- Wetted base of a jet valve: leads medium from a syringe to a nozzle, and warms it.
- Datum: the tappet's axis and the block's top. Valves stand in pairs, 15 mm from axis to axis; the valve's heel begins 13 mm behind the axis.
- On the axis: a 2 mm tappet, its guide's flange (7 x 2) and O-ring (2 x 1) from above; from below a nozzle with M8 x 0.5 thread and a sealed nose, 6 mm in diameter and 7 long.
- Syringe socket: M5, 3.5 mm long, on top, 19 mm in front.
- From behind: heater 3 x 8 and thermistor 1.6 x 6.
- Held up to the valve by two M2.5 screws, 4 mm aside, 7 mm before and behind the axis.
- 6 bar, up to 80 °C, flux and adhesives, solvent cleaning. 240 a year.

Flux and solvents call for stainless 316, and the crowded bores for milling from solid. The block is 14 mm wide, which leaves 1 mm to the next valve, 37 long and 14 high.

The medium comes down from the socket into a 2.5 mm cross channel, drilled from the front 5.7 mm below the top. It ends at the tappet, just above the nozzle's nose. The channel's mouth is tapped M3 for a plug, so it can be opened and brushed out.

On the axis, steps of 7 and 3.6 mm from above seat guide and O-ring. From below, a 6 mm bore 7.5 deep lets the nozzle seal at any height, so its thread is free to set the stroke. 4.5 mm up, where the thread's 7.5 mm pilot hole ends, a sharp edge would stand 0.25 mm in the way of the nose's O-ring, which is 6.5 mm across, and could shave it. So the bore begins there with a smooth chamfer from 6.6 to 6 mm, at 30° to the axis and 0.5 long, which ends just below the O-ring's groove.

Heater and thermistor sit on one side of the axis, the two screws on the other. The wall between screw hole and channel is 1.3 mm, and 6 bar puts less than 1 MPa in it.

CAD program (CadQuery, mm):

```python
"""Fluid block."""

import cadquery as cq

VALVE_W = 14
TAPPET_D = 2
GUIDE_FLANGE = 7
GUIDE_FLANGE_T = 2
SEAL_GROOVE = (3.6, 1.3)
FLUID_Y = (-25, 12)
FLUID_H = 14
CHANNEL_Z = -5.7
LUER_Y = -19
NOZZLE_THREAD = 8
NOZZLE_PITCH = 0.5
NOZZLE_THREAD_L = 3
NOZZLE_NOSE = 6
NOZZLE_NOSE_L = 7
NOZZLE_LEAD_IN = (6.6, 0.52)  # mouth and length of a smooth chamfer, 30 degrees to the axis, for an O-ring 6.5 across
HEATER_AT, HEATER_D, HEATER_L, THERMISTOR_AT, THERMISTOR_D, THERMISTOR_L = (3.5, -6), 3, 8, (3.5, -11), 1.6, 6
PITCH = {2: 0.4, 2.5: 0.45, 3: 0.5, 4: 0.7, 5: 0.8, 6: 1, 8: 1.25, 10: 1.5, 16: 2, 20: 2.5, 22: 1.5}
CLEARANCE = {2: 2.4, 2.5: 2.9, 3: 3.4, 4: 4.5, 5: 5.5, 6: 6.6, 8: 9, 10: 11}


def mid(span):
    return (span[0] + span[1]) / 2


LUER_STUD = (5, 3.5)

fluid = (
    cq.Workplane("XY", origin=(0, mid(FLUID_Y), 0))
    .rect(VALVE_W, FLUID_Y[1] - FLUID_Y[0])
    .extrude(-FLUID_H)
    .edges("|Z")
    .fillet(1)
)

# valve guide, seal, tappet and nozzle share one stepped bore
step = NOZZLE_THREAD_L + 3 * NOZZLE_PITCH  # so far up, the thread's pilot hole ends and the nose's bore begins
seal_z = -GUIDE_FLANGE_T - SEAL_GROOVE[1]
nose_z = NOZZLE_NOSE_L + 0.5 - FLUID_H
tappet_r = (TAPPET_D + 0.2) / 2
pilot_r = (NOZZLE_THREAD - NOZZLE_PITCH) / 2
bore = (
    cq.Workplane("XZ")
    .polyline([
        (0, 0),
        (GUIDE_FLANGE / 2, 0),
        (GUIDE_FLANGE / 2, -GUIDE_FLANGE_T),
        (SEAL_GROOVE[0] / 2, -GUIDE_FLANGE_T),
        (SEAL_GROOVE[0] / 2, seal_z),
        (tappet_r, seal_z),
        (tappet_r, nose_z),
        (NOZZLE_NOSE / 2, nose_z),
        (NOZZLE_NOSE / 2, step - FLUID_H + NOZZLE_LEAD_IN[1]),
        (NOZZLE_LEAD_IN[0] / 2, step - FLUID_H),
        (pilot_r, step - FLUID_H),
        (pilot_r, NOZZLE_THREAD_L - FLUID_H),
        (NOZZLE_THREAD / 2, NOZZLE_THREAD_L - FLUID_H),
        (NOZZLE_THREAD / 2, -FLUID_H),
        (0, -FLUID_H),
    ])
    .close()
    .revolve(360, (0, 0, 0), (0, 1, 0))
)
fluid = fluid.cut(bore)

# luer stud's thread and its pilot hole
luer = cq.Workplane("XY", origin=(0, LUER_Y, 0))
luer_depth = LUER_STUD[1] + 0.5
luer_pitch = PITCH[LUER_STUD[0]]
fluid = fluid.cut(luer.circle(LUER_STUD[0] / 2).extrude(-luer_depth))
fluid = fluid.cut(luer.circle((LUER_STUD[0] - luer_pitch) / 2).extrude(-luer_depth - 3 * luer_pitch))

# screw holes, with their heads sunk in the underside
screws = cq.Workplane("XY", origin=(0, 0, -FLUID_H)).pushPoints([(-4, -7), (-4, 7)])
fluid = fluid.cut(screws.circle(CLEARANCE[2.5] / 2).extrude(FLUID_H))
fluid = fluid.cut(screws.circle(5 / 2).extrude(4))

# fluid channel, tapped M3 at its mouth
channel = cq.Workplane("XZ", origin=(0, FLUID_Y[0], CHANNEL_Z))
fluid = fluid.cut(channel.circle(2.5 / 2).extrude(FLUID_Y[0] + 0.5))
fluid = fluid.cut(channel.circle(3 / 2).extrude(-4))

# heater and thermistor
for (x, z), d, length in ((HEATER_AT, HEATER_D, HEATER_L), (THERMISTOR_AT, THERMISTOR_D, THERMISTOR_L)):
    fluid = fluid.cut(cq.Workplane("XZ", origin=(x, FLUID_Y[1], z)).circle((d + 0.1) / 2).extrude(length))

result = fluid
```
